Operators set a conveyor's speed at a small steel control box, and this plate is the face they read. It lies flat on the box's lid. With the speed knob's axis as datum, x to the right and y up, the potentiometer has a 10 mm threaded bush at (0, 0). The switch has a 12 mm bush at (−70, 0), and the lamp a 7 mm body at (−33, 27). Their own nuts and collar clamp on the plate's face, and their threads allow for up to 1.5 mm of plate.

The knob's skirt is 34 mm across, and its pointer turns through 300 degrees, with the gap at the bottom. Lid screws with 7.6 mm heads are at (−102, −25) and (36, −25), and must stay free. The lid's flat face ends at y = 46. The scale must survive years of wiping with a damp cloth. One per conveyor, 1,000 a year.

Printing would wear off, so the scale is engraved. Two-layer ABS laminate, 1 mm thick, shows the second colour where the top is cut through, and one laser engraves the marks and cuts the outline.

Eleven marks over 300 degrees divide the knob's turn into ten equal steps. They run from 18.5 to 22 mm radius, starting 1.5 mm outside the knob's skirt so that they stay visible. Each is 0.3 mm wide and 0.3 mm deep.

The plate is 116 × 67 mm with 2 mm corners. It takes in all three controls and the scale, and ends clear of both lid screws. The holes are 10.2, 12.2 and 7.2 mm, 0.2 mm over the bushes and the lamp. The controls' own nuts and the lamp's collar hold the plate, so it needs no screws or glue.

The part in OpenSCAD (millimetres):

```openscad
// Dial plate, its back on z = 0. The origin lies 33 mm left of the speed knob's axis and 63 mm below it.

$fn = 96;

PANEL = [116, 67];
PANEL_Y = 67;
PANEL_T = 1;
CORNER_R = 2;
KNOB_AT = [33, 63];
SWITCH_AT = [-37, 63];
LAMP_AT = [0, 90];
PANEL_HOLES = [[KNOB_AT, 10.2], [SWITCH_AT, 12.2], [LAMP_AT, 7.2]];
KNOB_SWEEP = 300;
TICKS = 11;
TICK_R = [18.5, 22];
TICK_W = 0.3;
TICK_DEPTH = 0.3;
eps = 0.01;

module plate() {
    linear_extrude(PANEL_T)
        difference() {
            translate([0, PANEL_Y])
                offset(r = CORNER_R)
                    offset(delta = -CORNER_R)
                        square(PANEL, center = true);
            for (hole = PANEL_HOLES)
                translate(hole[0])
                    circle(d = hole[1]);
        }
}

module ticks() {
    translate([KNOB_AT[0], KNOB_AT[1], PANEL_T - TICK_DEPTH])
        for (i = [0 : TICKS - 1])
            rotate(90 - KNOB_SWEEP / 2 + i * KNOB_SWEEP / (TICKS - 1))
                translate([TICK_R[0], -TICK_W / 2, 0])
                    cube([TICK_R[1] - TICK_R[0], TICK_W, TICK_DEPTH + eps]);
}

difference() {
    plate();
    ticks();
}
```
